- Purpose: holds up the inner side of a front suspension tower. Two posts share each tower.
- Datum: front axle (x), car's centre (y), road (z); left side.
- Foot: a steel pad on the front rail, top at z = 658, y = -380 to -300.
- Side: the tower's 3 mm wall, inboard face at y = -380. The wall folds outboard at the top, underside at z = 974.
- The tower's cross walls stand at x = -130 and x = 180; each post should continue one of them.
- Strut load on a 3 g bump, at y = -545 and z = 940: 12.6 kN upward and 4.5 kN inboard, because the wheel stands outboard of the strut's top.
- Electrical units stand inboard of y = -285.
- Under the bonnet: damp and warm.
- Quantity: 2,000 a year.

The strut pushes up 195 mm outboard of the post's centre, and inboard 282 mm over the pad, so the tower wants to fold inward with 12.6 × 0.195 + 4.5 × 0.282 = 3.7 kN m. The 3 mm wall alone, 310 mm long, would see over 7,000 MPa. It needs posts behind it.

I use S355 hollow section, 60 x 60 mm with 3 mm walls, sawn square. Two posts share the moment: 1.86 kN m over 11,700 mm³ is 159 MPa, plus about 10 MPa from the direct load. That leaves a factor of two to yield.

The 60 mm depth fills y = -380 to -320, so the post lies flat on the wall for welding, stands on the pad and clears the units by 35 mm. Its length of 316 mm reaches from the pad to the level of the fold's underside. Square ends let one piece serve all four places.

The top is open and the foot is welded to the pad, so a plain foot would make the post a cup: it could hold 0.9 litres of the water that drips in, and rust from inside. A drain notch at the foot, 10 mm wide and 8 mm high, lets the water out. It lies in the middle of the rear side, and is kept free of weld. The bending stress there is close to nought, and since every post stands with its notch to the rear, one piece still serves all four places.

The part in FreeCAD (millimetres):

```python
"""Tower post. Behind the tower's side wall, from the pad up, in line with a cross wall. Drawn upright about its own axis, with its foot on z = 0 and x rearward."""

import FreeCAD as App
import Part
from FreeCAD import Vector


def rounded_bar(w, h, length, radius):
    bar = Part.makeBox(w, h, length, Vector(-w / 2, -h / 2, 0))
    upright = [e for e in bar.Edges if e.BoundBox.ZLength > length / 2]
    return bar.makeFillet(radius, upright)


STRUT_TOP = Vector(22, -545, 940)
MOUNT_HEIGHT, TOWER_PLATE_T = 24, 10
TOWER_Z = STRUT_TOP.z + MOUNT_HEIGHT + TOWER_PLATE_T
RAIL_UNDER = (520, 560)
MEMBER, MEMBER_WALL = 60, 3
PAD_T = 15
RAILS = ((80, 120), (80, 100))
CARRIER_Z = RAIL_UNDER[0] + RAILS[0][1]
CARRIER_T = 3
w = MEMBER
h = MEMBER
wall = MEMBER_WALL
length = TOWER_Z - CARRIER_Z - CARRIER_T - PAD_T
DRAIN = (10, 8)  # width and height of the notch that lets water out at the foot; no weld here

tube = rounded_bar(w, h, length, 2 * wall)
tube = tube.cut(rounded_bar(w - 2 * wall, h - 2 * wall, length, wall))

# the middle of the rear side
notch = Part.makeBox(4 * wall, DRAIN[0], 2 * DRAIN[1], Vector(w / 2 - 2 * wall, -DRAIN[0] / 2, -DRAIN[1]))

result = tube.cut(notch)
Part.show(result)
```
